Power supplies and a frame of circuit boards, about 1.3 kg in all, ride on this tray, which drops into an instrument case from above and rests on four brackets. From its centre, x across and y to the front, the brackets have M3 nuts at (±183, ±132) mm; the supplies take M3 screws from below at (±160, ±35.5) and (±160, ±74.5), which may enter them by 2 mm at most; and the board frame is screwed down from above at (±123.5, ±110). The case's walls are 420 mm apart inside, but flanges along their top edges narrow the way in to 388 mm; its floor is 11 mm below the tray, and 100 trays are needed a year.

With 1.3 kg spread over a 366 mm span, a flat 1.5 mm sheet 290 mm wide would sag about 1.4 mm. Turning up its front and rear edges by 12 mm makes it some 17 times stiffer and brings the sag to about 0.1 mm. Two bends in 5052-H32 are cheaper than thicker sheet and weigh less.

The tray is 380 x 290 mm, which leaves 20 mm to each wall for the brackets, and 4 mm to each wall's top flange as the tray is lowered in. The tray's own flanges point up, so the gap below stays free.

Sheet thickness also sets the supplies' screws: an M3 x 4 under a 0.8 mm washer enters 1.7 mm, inside the 2 mm limit. The bracket holes are 4 mm to forgive bending errors. The frame's four places are 4.2 mm, for press-in nuts.

CAD program (OpenSCAD, mm):

```openscad
// Chassis tray.

$fn = 96;

THIN = 1.5;
CLEAR3 = 3.4;
CLINCH_HOLE = 4.2;
SLACK = 4;
TRAY_W = 380;
TRAY_L = 290;
TRAY_FLANGE = 12;
HANGER_PITCH = [366, 264];
FRAME_PITCH = [247, 220];
SUPPLY_HOLES = 39;
SUPPLY_GRID = [320, 110];
eps = 0.01;

// The corners of a rectangle about a point; two points where one side is 0.
function spread(dx, dy, at = [0, 0]) = [
    for (i = dx == 0 ? [0] : [-1, 1], j = dy == 0 ? [0] : [-1, 1])
        [at[0] + i * dx / 2, at[1] + j * dy / 2]
];

SUPPLIES = spread(SUPPLY_GRID[0], SUPPLY_GRID[1]);
SUPPLY_SCREWS = [for (at = SUPPLIES) each spread(0, SUPPLY_HOLES, at)];

// A rectangle standing on y = 0, with its two lower corners rounded.
module trough(wide, high, r) {
    hull() {
        for (i = [-1, 1])
            translate([i * (wide / 2 - r), r]) circle(r);
        translate([-wide / 2, r]) square([wide, high - r]);
    }
}

module channel(wide, high, t) {
    bend = 1.5 * t;  // radius at the middle of the sheet
    difference() {
        trough(wide, high, bend + t / 2);
        translate([0, t]) trough(wide - 2 * t, high - t + eps, bend - t / 2);
    }
}

module holes(d, places) {
    for (p = places)
        translate([p[0], p[1], -eps]) cylinder(d = d, h = THIN + 2 * eps);
}

difference() {
    rotate([90, 0, 90])
        linear_extrude(TRAY_W, center = true)
            channel(TRAY_L, TRAY_FLANGE, THIN);
    holes(SLACK, spread(HANGER_PITCH[0], HANGER_PITCH[1]));
    holes(CLEAR3, SUPPLY_SCREWS);
    holes(CLINCH_HOLE, spread(FRAME_PITCH[0], FRAME_PITCH[1]));
}
```
